Design the rail that holds the left ends of five painted lamp housings while screws are driven into them from above. The paint must not be marked.

Take the middle of the rail's base as zero.

- It stands on a riser 48 mm wide and 386 mm long. Two M5 screws come up through that on the centre line, 114 mm each side of zero, and stand 15.5 mm proud.
- The housings lie across the rail at 76 mm pitch and enter from the right. Each is a channel 60 mm wide, its end corners rounded 5 mm in plan, with a belly of 25 mm radius. The belly's axis lies 11.5 mm above the channel's underside and 43.5 mm above the base.
- The housings' ends stop 12 mm left of the centre line.
- A marker tab is screwed on top behind each housing, its M3 hole 5 mm from the left edge.
- Up to 180 N presses down, at worst on one housing.

Thirty a year.

Paint rules out bare metal seats, and 30 rails a year don't pay for a mould, so this is milled from ABS.

The block is 48 × 386 × 49 mm. Each seat is a pocket 61 mm wide and 17 mm deep over a trough of 25.5 mm radius. The channel rests on the pocket's floor, 32 mm above the base, on a ledge about 7 mm wide each side. The belly hangs free by 0.5 mm, so only one pair of faces sets the height. On 2 × 7 × 36 mm², 180 N is 0.36 MPa.

Pockets and troughs run in 36 mm from the right and leave a 12 mm wall that stops the housings' ends. The same wall takes the tabs' M3 threads. Beneath each trough 18 mm remain.

The M5 threads are blind, 18 mm deep, and lie under the lands between seats, where the block is solid. The pockets are cut from above, the M5 threads from below, and the troughs from the open side.

The model, in build123d:

```python
"""Left nest."""

from build123d import *

def row(count, pitch, middle=0):
    """Evenly spaced places about a middle."""
    return [middle + (k - (count - 1) / 2) * pitch for k in range(count)]


UP = (0, 0, 1)
DOWN = (0, 0, -1)
LEFT = (-1, 0, 0)
CUT = Mode.SUBTRACT
PITCH = {3: 0.5, 4: 0.7, 5: 0.8, 6: 1}
NEST_L = 386
NEST_H = 49
NEST_R = 4
NEST_W = 48
NESTS, LANDS = row(5, 76), row(4, 76)
POCKET_W, POCKET_H, TROUGH_R, TROUGH_Z = 61, 17, 25.5, 43.5
POCKET_L = 36
TAB_IN = 5


def span(size):
    return size if isinstance(size, tuple) else (-size / 2, size / 2)


def block(x, y, z, radius=0, mode=Mode.ADD):
    """An extruded rectangle; each size is (from, to), or a width about zero."""
    (x0, x1), (y0, y1), (z0, z1) = (sorted(span(size)) for size in (x, y, z))
    with BuildSketch(Plane.XY.offset(z0)) as outline:
        with Locations(((x0 + x1) / 2, (y0 + y1) / 2)):
            RectangleRounded(x1 - x0, y1 - y0, radius) if radius else Rectangle(x1 - x0, y1 - y0)
    extrude(outline.sketch, amount=z1 - z0, mode=mode)


def plate(size, radius=0):
    block(size[0], size[1], (0, size[2]), radius)


def boss(d, starts, way, length, mode=Mode.ADD):
    with Locations(*[Plane(start, z_dir=way).location for start in starts]):
        Cylinder(d / 2, length, align=(Align.CENTER, Align.CENTER, Align.MIN), mode=mode)


def pads(size, middles, z, radius=0, mode=Mode.ADD):
    with BuildSketch(Plane.XY.offset(z[0])) as outline:
        with Locations(*middles):
            RectangleRounded(*size, radius) if radius else Rectangle(*size)
    extrude(outline.sketch, amount=z[1] - z[0], mode=mode)


def drill(d, mouths, way, depth):
    boss(d, mouths, way, depth, CUT)


def tap(size, mouths, way, depth, blind=False):
    """A thread, plain at its major diameter; a blind one is drilled three pitches deeper."""
    drill(size, mouths, way, depth)
    if blind:
        drill(size - PITCH[size], mouths, way, depth + 3 * PITCH[size])


def nest_rail(width, reach):
    """Five seats for lamp housings, open toward +x: a pocket over a round trough."""
    plate((width, NEST_L, NEST_H), NEST_R / 2)
    pads((2 * reach, POCKET_W), [(width / 2, y) for y in NESTS], (NEST_H - POCKET_H, NEST_H), NEST_R + 0.5, CUT)
    drill(2 * TROUGH_R, [(width / 2, y, TROUGH_Z) for y in NESTS], LEFT, reach)


with BuildPart() as nest:
    nest_rail(NEST_W, POCKET_L)
    tap(3, [(TAB_IN - NEST_W / 2, y, NEST_H) for y in NESTS], DOWN, 9, blind=True)
    tap(5, [(0, y, 0) for y in LANDS[::3]], UP, 18, blind=True)

result = nest.part
```
